This is the cross member that holds both front idlers of a seabed crawler; five a year. Positions count from its middle. It slides fore and aft in two carriers, 42 mm wide and centred at ±83 mm, with slots 20.3 mm high. The carriers are hollow between side walls of 3.6 mm, and open below.

A plastic liner goes into each end: 68 mm long, 16.1 mm thick, and 16.28 mm over its outer 24 mm, which is pressed in. The liners' flanges must seat at ±143 mm. At ±83 mm an M5 stainless screw passes right through from the front into the liner's thread; it must never touch your part.

In a reverse stall the tracks pull aft with 210 N at each of ±160 mm, and the two screws hold against that. It lives in sea water, so it must drain and be easy to rinse.

The pull bends the tube with 210 x 77 = 16 N m between the screws. I take 6061-T6 tube, 20 mm with a 2 mm wall, sawn to 286 mm. The weakest section is at the screw holes, which pierce the most strained sides. There the stress is about 70 MPa, against a yield near 275.

The ends are reamed to 16.2 mm for 70 mm, so that the liner slides in until its outer part presses. The screw holes are 8 mm and leave 1.5 mm all round an M5 screw, since stainless steel touching aluminium in salt water would corrode it.

Vertical 5 mm holes at ±69 mm let the tube flood, drain and be rinsed. All machining comes before anodising, so that the bores and hole edges are covered too.

CAD program (CadQuery, mm):

```python
"""Front tube. Anodised all over after machining; no stainless steel touches it.

z runs along the tube from its middle, -x points forward and y points down.
"""

import cadquery as cq

SIDES = (-1, 1)
TUBE_D = 20
TUBE_WALL = 2
TUBE_Y = 143
TUBE_SEAT = 16.2
LINER_L = 68
TUBE_HOLE = 8
TUBE_DRAIN = 5
TUBE_DRAIN_Y = 69
CARRIER_Y = 83


def holes(plane, z, d):
    """Cutters for a pair of holes right across the tube, at z and -z."""
    return (
        cq.Workplane(plane)
        .pushPoints([(0, s * z) for s in SIDES])
        .circle(d / 2)
        .extrude(TUBE_D, both=True)
    )


bore, seat_end = TUBE_D / 2 - TUBE_WALL, TUBE_Y - LINER_L - 2
half = [
    (TUBE_D / 2, TUBE_Y),
    (TUBE_SEAT / 2 + 0.5, TUBE_Y),
    (TUBE_SEAT / 2, TUBE_Y - 0.5),
    (TUBE_SEAT / 2, seat_end),
    (bore, seat_end - 0.1),
]
tube = (
    cq.Workplane("XZ")
    .polyline(half + [(r, -z) for r, z in half[::-1]])
    .close()
    .revolve(360, (0, 0), (0, 1))
    .cut(holes("YZ", CARRIER_Y, TUBE_HOLE))  # clear of the tension screws
    .cut(holes("XZ", TUBE_DRAIN_Y, TUBE_DRAIN))  # it floods, drains and is rinsed inside the carriers
)

result = tube
```
